We need the horizontal arm of a show stand. It plays the part of a tractor's toolbar, and a hydraulic hoe hangs from it indoors.

Measure from the axis of the stand's post. The post is an upright 80 x 80 x 4 mm square tube whose top is cut at 45 degrees, and your arm's axis meets its axis there at a right angle. Two clamps made for an 80 mm square bar use the stretch from 40 to 400 mm, and one of them slides. A flat plate will be welded all round the free end, and the post's foot is closed too, so no air can leave through either.

The hoe weighs up to 90 kg. Take its centre as 350 mm along the arm and 350 mm behind it. We build 150 stands a year.

The clamps fix the outside at 80 x 80 mm, so the choices left are wall, length and ends. I saw it from S355 square tube with a 4 mm wall, the same as the post's, so that the two mitred ends match all round the seam.

The load is light for this section: 90 kg at 350 mm bends it with 309 Nm, about 11 MPa on 28 cm3, and twists it by as much again, about 7 MPa.

The length is 432 mm from the free end to the post's axis. That leaves 32 mm beyond the last clamp. One end is square for its plate, the other is mitred at 45 degrees.

With both ends welded shut, hot air would blow through the last seam. A 5 mm vent, 20 mm from the free end, lets it out. It goes through the wall on the mitre's short side, which is the underside, and lies clear of the clamps.

CAD program (CadQuery, mm):

```python
"""Toolbar. x runs from the free end to the post's axis; +y points down."""

import cadquery as cq

VENT = 5  # lets the air out of a tube while it is welded shut
TUBE, TUBE_WALL, TUBE_R = 80, 4, 6  # the toolbar: square tube 80 x 80 x 4, EN 10219
BAR_REACH = 475
CAP_T = 3
BAR_L = BAR_REACH - CAP_T - TUBE / 2
BAR_VENT_AT = 20


def box_tube(w, h, wall, r, length):
    """Hollow section along x from 0, w wide in y."""
    outside = cq.Workplane("YZ").rect(w, h).extrude(length).edges("|X").fillet(r)
    inside = (
        cq.Workplane("YZ")
        .rect(w - 2 * wall, h - 2 * wall)
        .extrude(length)
        .edges("|X")
        .fillet(r - wall)
    )
    return outside.cut(inside)


# 45 degree mitre through the tube's axis at BAR_L, long side at -y
mitre = (
    cq.Workplane("XY")
    .polyline([
        (BAR_L + TUBE, -TUBE),
        (BAR_L + 2 * TUBE, -TUBE),
        (BAR_L + 2 * TUBE, TUBE),
        (BAR_L - TUBE, TUBE),
    ])
    .close()
    .extrude(TUBE, both=True)
)

vent = (
    cq.Workplane("XZ", origin=(BAR_VENT_AT, TUBE / 2, 0))
    .circle(VENT / 2)
    .extrude(2 * TUBE_WALL)
)

bar = box_tube(TUBE, TUBE, TUBE_WALL, TUBE_R, BAR_L + TUBE).cut(mitre).cut(vent)

result = bar
```
